At the top of a hand-guided vehicle's tiller sits a small housing with two push buttons. This part closes the housing's lower end and joins it to the tiller. The tiller is a rectangular steel tube, 50 × 25 mm outside with 2 mm walls, centred under the part. The housing is a tube of 100 × 55 mm with 24 mm corner radii and 2 mm walls, its long side along the tiller's long side. Two 10 mm pillars stand inside it at 41 mm either side of the centre. A 5 mm cable comes up the tiller to the buttons. The operator's pull mostly bypasses the part, through handle tubes welded to both neighbours. All joints are welded; 400 a year.

A flat plate is enough, since the handle tubes carry most of the pull. I laser-cut it from 3 mm S235, thicker than both tubes, so that it stays flat while tiller, pillars and housing are welded to it. Its outline is the housing's own, 100 × 55 mm with 24 mm corners, which leaves a flush seam to weld and coat.

The cable opening is 36 × 16 mm. It lies inside the tiller's 46 × 21 mm bore, so the tube's whole end rests on metal, yet a 5 mm cable and its stripped ends pass easily. Its corners are rounded to 4 mm. There are no bends and no threads; the pillars take the screws.

CAD program (build123d, mm):

```python
"""Pod base."""

import math
from build123d import *

Y = Vector(0, 1, 0)
Z = Vector(0, 0, 1)
CUT = Mode.SUBTRACT
POD_W = 100
POD_H = 55
POD_R = 24


def outline(corners):
    """A face from its corners (u, v), or (u, v, radius) where one is rounded."""
    spots, ends, edges = [Vector(*c[:2]) for c in corners], [], []
    for k, (corner, p) in enumerate(zip(corners, spots)):
        back, on = (spots[k - 1] - p).normalized(), (spots[(k + 1) % len(spots)] - p).normalized()
        radius, half = corner[2] if len(corner) > 2 else 0, math.radians(back.get_angle(on)) / 2
        ends.append((p + back * radius / math.tan(half), p + on * radius / math.tan(half)))
        if radius:
            edges.append(Edge.make_three_point_arc(ends[-1][0], p + (back + on).normalized() * radius * (1 / math.sin(half) - 1), ends[-1][1]))
    edges += [Edge.make_line(a[1], b[0]) for a, b in zip(ends, ends[1:] + ends[:1]) if (a[1] - b[0]).length > 1e-6]
    return Face(Wire.combine(edges)[0])


def prism(axis, section, low, high, mode=Mode.ADD):
    """Extrudes a section, or its corners, along an axis. Across Z it is drawn in (x, y), across Y in (x, z), across X in (y, z)."""
    plane = axis if isinstance(axis, Plane) else Plane.XY if axis == Z else Plane.XZ if axis == Y else Plane.YZ
    way = plane.z_dir if isinstance(axis, Plane) else axis
    face = outline(section) if isinstance(section, list) else section
    extrude(face.moved(Location(way * low) * plane.location), amount=high - low, dir=way, mode=mode)


def oblong(u0, u1, v0, v1, r=0):
    return [(u0, v0, r), (u1, v0, r), (u1, v1, r), (u0, v1, r)]


def block(x0, x1, y0, y1, z0, z1, r=0, mode=Mode.ADD):
    prism(Z, oblong(x0, x1, y0, y1, r), z0, z1, mode)


POD_BASE_T = 3


def pod_section(inset=0):
    return oblong(inset - POD_H / 2, POD_H / 2 - inset, inset - POD_W / 2, POD_W / 2 - inset, POD_R - inset)


with BuildPart() as base:
    prism(Z, pod_section(), 0, POD_BASE_T)
    block(-8, 8, -18, 18, 0, POD_BASE_T, 4, CUT)

result = base.part
```
